A panel handling head turns on a fixed steel arm and must not fall back when let go. A lined steel band, 32 mm wide, goes over the top of the arm and pulls the head's beam up towards it. We need the piece between beam and arm that takes this pull.

Datum: the beam's flat top, below the arm's axis. The arm is ground to 88.3 mm, runs dry, and its axis is 56.3 above the datum. The band is held by an M8 screw on the left and an M8 stud on the right, both 62 from the middle and both going down into the beam. The band's left foot needs a flat rest 18 above the datum. Tower posts stand 88.9 to each side.

The two ends of the band pull with 240 and 720 N. The arm turns slowly against this piece, half a turn at a time, and must not be scored. Five a year.

This piece rubs dry on a ground journal under 240 + 720 = 960 N, so it should be softer than steel and need no oil, which would spoil the brake lining. Phenolic laminate does that, and it mills cleanly from plate.

It is a bar 144 mm long, 32 mm wide like the band, and 18 mm high, so the band's left foot lies flat on it. A groove of the arm's own radius, 44.15 mm, is cut in the top. At its deepest it leaves 12.15 mm above the beam. It is 44 mm wide at the surface, so the pressure is 960 / (44 x 32) = 0.7 N/mm².

Two 9 mm holes, 62 mm from the middle, let the band's screw and stud pass through to the beam. They also hold the saddle in place. The groove adds its own friction to the band's.

The part in FreeCAD (millimetres):

```python
"""Brake saddle. The beam's top is y = 0, y points up to the arm, and z runs along the arm."""

import FreeCAD as App
import Part
from FreeCAD import Vector

FRONT = Vector(0, -1, 0)
BOTH = (-1, 1)
CLEAR = {"M3": 3.4, "M4": 4.5, "M5": 5.5, "M6": 6.6, "M8": 9, "M10": 11}

M = 38.1
ARM_RISE = 132.5
JOURNAL_D = 88.3
ARM_OVER = ARM_RISE - 2 * M
BAND_W = 32
BAND_SCREW_X = 62
BAND_END_X = 72
SADDLE_H = 18
SADDLE_HOLES = [Part.makeCylinder(CLEAR["M8"] / 2, SADDLE_H, Vector(s * BAND_SCREW_X, SADDLE_H, BAND_W / 2), FRONT)
                for s in BOTH]

saddle = Part.makeBox(2 * BAND_END_X, SADDLE_H, BAND_W, Vector(-BAND_END_X, 0, 0))
journal = Part.makeCylinder(JOURNAL_D / 2, BAND_W, Vector(0, ARM_OVER, 0))
saddle = saddle.cut(journal)
for hole in SADDLE_HOLES:
    saddle = saddle.cut(hole)

result = saddle
Part.show(result)
```
